We need a cover for the screw heads on top of a plastic valve that stands in a chemical cabinet. Acid fumes and puddles reach the top at 0 to 60 °C, and the stainless heads must be shielded from them.

Take the valve's flat top as datum. Each screw sits in a round hole, 8.4 mm across at the top and narrowing by 0.5° a side. The screw head, 7 mm across, begins 2.5 mm down and must not be touched. Round the hole, the flat top reaches only 4.7 mm from the hole's axis on the two nearest sides, and nothing may overhang it.

The part carries no pressure. It is fitted by gloved hand in a clean room and then stays for the valve's life, since the screws are never undone on site. Each valve has four such holes, which makes 40,000 parts a year.

A soft plug can hold itself in a plain hole, so the valve needs no thread or glue here. FKM rubber stands up to acid fumes and is pressed to shape in a heated mould.

The plug is 8.4 mm across, like the hole's mouth, and 2.2 mm long, which leaves 0.3 mm above the screw head. Halfway down, a rounded bead stands out to 9.0 mm. The hole squeezes it by about 0.3 mm a side, and that is the grip. A 0.5 mm chamfer starts the plug in the hole.

The head is 9.2 mm across and 0.8 mm thick. It covers the hole's edge by 0.4 mm all round, stops the plug at the right depth and stays within the flat top. The mould parts under the head; the rubber is soft enough for the bead to pull out of an undivided cavity.

The model, in FreeCAD:

```python
"""Screw cap."""

import FreeCAD as App
import Part
from FreeCAD import Vector

COUNTERBORE_D = 8.4
CAP_D, CAP_H, CAP_PLUG_H = 9.2, 0.8, 2.2
CAP_GRIP, CAP_BEAD_R, CAP_BORE = 0.6, 0.6, 5

plug = COUNTERBORE_D / 2
cap = Part.makeCylinder(CAP_D / 2, CAP_H)
top = [e for e in cap.Edges if abs(e.CenterOfMass.z - CAP_H) < 1e-6]
cap = cap.makeFillet(CAP_H / 2, top)

cap = cap.fuse(Part.makeCylinder(plug, CAP_PLUG_H, Vector(0, 0, -CAP_PLUG_H)))
bottom = [e for e in cap.Edges if abs(e.CenterOfMass.z + CAP_PLUG_H) < 1e-6]
cap = cap.makeChamfer(0.5, bottom)

bead = Part.makeTorus(  # the bead that grips
    plug + CAP_GRIP / 2 - CAP_BEAD_R, CAP_BEAD_R, Vector(0, 0, -CAP_PLUG_H / 2)
)
cap = cap.fuse(bead)
cap = cap.cut(
    Part.makeCylinder(CAP_BORE / 2, CAP_PLUG_H - CAP_H, Vector(0, 0, -CAP_PLUG_H))
)

result = cap
Part.show(result)
```
